Between a carriage's front plate and its linear motor coil goes a part that puts the coil blade midway in a magnet slot, with only 0.7 mm of air on each side. Measure depth from the plate's inner seat, and height and width from the carriage's centre: the coil's mounting face must stand 5.5 mm behind the seat. The coil has M3 screws at ±15 and ±45 mm, 10.25 mm high, that enter from behind. M3 screws come through the plate at ±95 mm, 10.5 and 18.5 mm high. The magnet track's top is at 5 mm, and bosses on the plate begin at 23.5 mm. The plate is 210 mm wide. The motor pushes sideways with up to 200 N. One per machine, 50 a year.

The 5.5 mm depth is what centres the blade, so the two large faces matter most. I mill them on 6061 flat bar, which gives better control of thickness than sheet as supplied.

The bar is 208 mm long, 1 mm short of the plate at each end. It stands from 6 to 23 mm high, which clears the magnet track by 1 mm and the bosses by 0.5 mm.

All eight holes are M3 threads right through. The plate's screws enter from one side and the coil's from the other, so no nuts are needed in the narrow space. The four screws at the ends share the thrust at 50 N each, which their clamping friction carries. An anodised finish completes it.

The model, in FreeCAD:

```python
"""X coil bar."""

import FreeCAD as App
import Part
from FreeCAD import Vector

TRACK_T = 21
TRACK_H = 50
X_TRACK_Z = -45
COIL_HEAD_W = 16
COIL_HEAD_H = 8.5
COIL_Z = TRACK_H + 1 + COIL_HEAD_H / 2  # the coil's screws, over the track's lower edge
COIL_SCREWS = (-45, -15, 15, 45)
BEAM_D = 100
CAR_W = 210
CAR_FRONT = -87
CHANNEL_Y = 13
COIL_BAR_Z, COIL_BAR_SCREWS = (6, 23), [(x, z) for x in (-95, 95) for z in (10.5, 18.5)]
COIL_BAR_T = -CAR_FRONT - BEAM_D / 2 - (TRACK_T + COIL_HEAD_W) / 2 - CHANNEL_Y


def bored(shape, places, d, depth):
    holes = [Part.makeCylinder(d / 2, depth, Vector(x, 0, z), Vector(0, 1, 0)) for x, z in places]
    return shape.cut(holes)


bar = Part.makeBox(CAR_W - 2, COIL_BAR_T, COIL_BAR_Z[1] - COIL_BAR_Z[0], Vector(-(CAR_W - 2) / 2, 0, COIL_BAR_Z[0]))
bar = bored(bar, COIL_BAR_SCREWS + [(x, X_TRACK_Z + COIL_Z) for x in COIL_SCREWS], 3, COIL_BAR_T)

result = bar
Part.show(result)
```
